- Seals a flat lid over the service window in a robot's deck. Water from wiping runs across the deck.
- Datum: window centre. The window is 160 (x) × 184 (y), with 20 mm corners.
- The lid is 1.21 mm steel and stops 3.72 mm above the deck on eight pillars, 4.2 across: at x = ±87, y = ±36 and at x = ±36, y = ±99.
- Screw heads 9.5 across stand on the deck at x = ±100, y = −39 and 81.
- Another lid begins at y = −116.
- The lid comes off for service and goes back with the same seal.
- Shaded from the lamps; room temperature.
- 200 a year.

A thin lid can't press hard between its screws, so the seal has to be soft. I use closed-cell EPDM sponge, 5 mm thick. The pillars stop the lid at 3.72 mm, which squeezes it by a quarter however hard the screws are tightened.

It is cut in one piece from self-adhesive sheet, so there are no joints to leak, and it stays on the lid when that is lifted.

The band is 14 mm wide all round, with 34 mm outer corners concentric with the window's. The pillars pass through 4.5 mm holes on its centre line, with 4.75 mm of sponge on either side. It reaches x = ±94, and the nearest screw heads begin at 95.2, so it can't be much wider.

The model, in OpenSCAD:

```openscad
// Board gasket.

$fn = 96;

CLEAR_4 = 4.5;  // clearance hole, ISO 273
DECK_WINDOW = [160, 184, 20];  // width, length, corner
LID_LAND = [14, 14, 34];  // how far the lid and its gasket reach past the window in x and y, and their corner
LID_SCREW_EDGE = 7;
LID_SCREW_PITCH = 72;
GASKET_T = 5;

eps = 0.01;

function grid(dx, dy) = [for (j = [-1, 1], i = [-1, 1]) [i * dx / 2, j * dy / 2]];

// Two along each side of the lid.
function lid_holes() =
    let (across = DECK_WINDOW[0] + 2 * LID_SCREW_EDGE,
         along = DECK_WINDOW[1] + 2 * LID_SCREW_EDGE)
    concat(grid(across, LID_SCREW_PITCH), grid(LID_SCREW_PITCH, along));

module rounded_rectangle(w, h, r) {
    offset(r = r)
        square([w - 2 * r, h - 2 * r], center = true);
}

module holes(points, d) {
    for (p = points)
        translate([p[0], p[1], -eps])
            cylinder(d = d, h = GASKET_T + 2 * eps);
}

difference() {
    linear_extrude(GASKET_T)
        rounded_rectangle(DECK_WINDOW[0] + 2 * LID_LAND[0], DECK_WINDOW[1] + 2 * LID_LAND[1], LID_LAND[2]);

    holes(lid_holes(), CLEAR_4);

    translate([0, 0, -eps])
        linear_extrude(GASKET_T + 2 * eps)
            rounded_rectangle(DECK_WINDOW[0], DECK_WINDOW[1], DECK_WINDOW[2]);
}
```
